- Covers the end of the knee axle on each side of a prosthetic shin, against dirt and snagging trousers.
- Seat: a round recess, 32 mm across. The shin's side slopes, so the recess is about 3.2 mm deep at the upper front and 6.4 mm at the lower back. At its floor a groove widens it to 33.6 mm over a height of 1.6 mm.
- Under the cap, on the same floor: a flange 28 mm across and 2.5 mm high, with a flush screw.
- At the recess's lower edge a 5 mm notch admits a blade.
- Technicians take the cap off to reach the axle screw and put the same one back, without glue or screws.
- Knocks against furniture, sweat, rain, -10 to 40 °C.
- 2,000 a year.

A cap that is prised out and reused must give without cracking, so it is injection moulded in TPU. It is a shallow cup with a 1.3 mm wall and a body of 31.9 mm, which drops into the 32 mm recess.

Near its open edge runs a barb of 33.2 mm. Going in, it is squeezed by 0.6 mm on the radius, then springs out into the groove with 0.2 mm to spare. The barb slopes on both sides: the front leads it in, and the back lets a blade in the notch lift it out again. The soft material also lets the barb strip from the mould.

The cup is 4.8 mm high at its edge and leaves 3.5 mm inside, enough for the 2.5 mm flange. The top is crowned by 1 mm with a rounded edge, so that cloth slides over it. At the upper front, though, the edge stands about 1.6 mm out of the recess, and the rounding takes only the top 0.8 mm of that: cloth can catch on the upright 0.8 mm below. The edge should come down from 4.8 to 4 mm. Then only the rounding stands out there, and the 2.7 mm left inside still clears the 2.5 mm flange.

CAD program (CadQuery, mm):

```python
"""Side cap."""

import cadquery as cq

RECESS_D = 32
CAP_WALL, CAP_H, CAP_CROWN = 1.3, 4.8, 1
CAP_BEAD = RECESS_D + 1.2
CAP_GROOVE_W = 1.6

CAP_D = RECESS_D - 0.1


def crown_radius(r):
    """The radius of a flat dome over a rim of radius r."""
    return (r**2 + CAP_CROWN**2) / (2 * CAP_CROWN)


CAP_BARB_Z = CAP_GROOVE_W - 0.45  # the barb's back slopes, so that the cap can be prised out
OUTER_RIM = CAP_D / 2 - 0.9
INNER_RIM = CAP_D / 2 - CAP_WALL - 0.1

result = (
    cq.Workplane("XZ")
    .moveTo(CAP_D / 2 - 0.1, 0)
    .lineTo(CAP_BEAD / 2, CAP_BARB_Z - 0.3)
    .lineTo(CAP_BEAD / 2, CAP_BARB_Z)
    .lineTo(CAP_D / 2, CAP_BARB_Z + 0.45)
    .lineTo(CAP_D / 2 - 0.1, CAP_H - 0.8)
    .radiusArc((OUTER_RIM, CAP_H), -0.85)
    .radiusArc((0, CAP_H + CAP_CROWN), -crown_radius(OUTER_RIM))
    .lineTo(0, CAP_H - CAP_WALL + CAP_CROWN)
    .radiusArc((INNER_RIM, CAP_H - CAP_WALL), crown_radius(INNER_RIM))
    .lineTo(CAP_D / 2 - CAP_WALL, 0)
    .close()
    .revolve(360, (0, 0, 0), (0, 1, 0))
)
```
